A drone's scanner rests on soft dampers, and four small brackets hold these out from the clamps on the rails. Take the middle of a clamp's foot as origin, with x toward the scanner. The foot faces down, measures 7 mm in x by 20 mm in y, and has M3 threads at y ±5.5. Two dampers, 17 mm across, with rounded ends that leave a flat 8 mm across, stand on top of your part at x 24, y ±10; each has an M3 stud 4 mm long pointing down. One bracket's share of the scanner is 12.3 N at rest and 104 N in a hard landing. It works outdoors. We need 160 a year.

This is a short cantilever: 104 N at the dampers, 24 mm from the clamp's screws, makes 2.5 N m. In a plate 4 mm thick the worst section, through the screw holes, sees roughly 53 MPa, so plain 6061 is ample. The thickness comes from the dampers, whose 4 mm studs screw straight into tapped holes and use their whole length, with no nuts below.

The outline widens from about 24 mm at the clamp to 40 mm at the dampers, so the flat ends of both rest fully on metal. It is 42 mm long. A 14 mm hole between the two pairs of screws takes out weight where the section is wide enough to spare it. It reaches 0.6 mm under the dampers' 17 mm outlines, but stays 3.9 mm clear of the 8 mm flats they stand on. The shoe is a flat profile with holes along one direction, milled from plate, tumbled and anodised.

CAD program (build123d, mm):

```python
"""Damper shoe. z = 0 is its underside; the clamp's foot and the dampers meet its top, at z = 4."""

import math
from build123d import *

CLEAR3 = 3.4
CLAMP_SCREW = 5.5
SHOE_T = 4
SHOE_L = 42
SHOE_W = 40
SHOE_WINDOW = (13, 14)
DAMPER_IN = 24
DAMPER_Y = 10


def belted(*circles):
    """The outline drawn taut round circles (x, y, radius), against the clock. A negative radius is a hollow corner."""
    runs, edges = [], []
    for (x, y, r), (u, v, s) in zip(circles, circles[1:] + circles[:1]):
        out = math.atan2(v - y, u - x) - math.acos((r - s) / math.hypot(u - x, v - y))
        normal = Vector(math.cos(out), math.sin(out))
        runs.append((Vector(x, y) + normal * r, Vector(u, v) + normal * s))
    for (start, end), (after, _) in zip(runs, runs[1:] + runs[:1]):
        edges.append(Edge.make_line(start, end))
        if (after - end).length > 1e-6:
            edges.append(Edge.make_tangent_arc(end, end - start, after))
    return Face(Wire(edges))


SHOE_CLAMP_HOLES = [(0, -CLAMP_SCREW), (0, CLAMP_SCREW)]
SHOE_DAMPER_HOLES = [(DAMPER_IN, -DAMPER_Y), (DAMPER_IN, DAMPER_Y)]

half = SHOE_W / 2
with BuildPart() as shoe:
    extrude(belted((-3, -7, 4), (SHOE_L - 17, 10 - half, 10), (SHOE_L - 17, half - 10, 10), (-3, 7, 4)), amount=SHOE_T)
    with Locations(*SHOE_CLAMP_HOLES):
        Hole(CLEAR3 / 2)
    with Locations(*SHOE_DAMPER_HOLES):
        Hole(1.5)
    with Locations((SHOE_WINDOW[0], 0)):  # lightening
        Hole(SHOE_WINDOW[1] / 2)

result = shoe.part
```
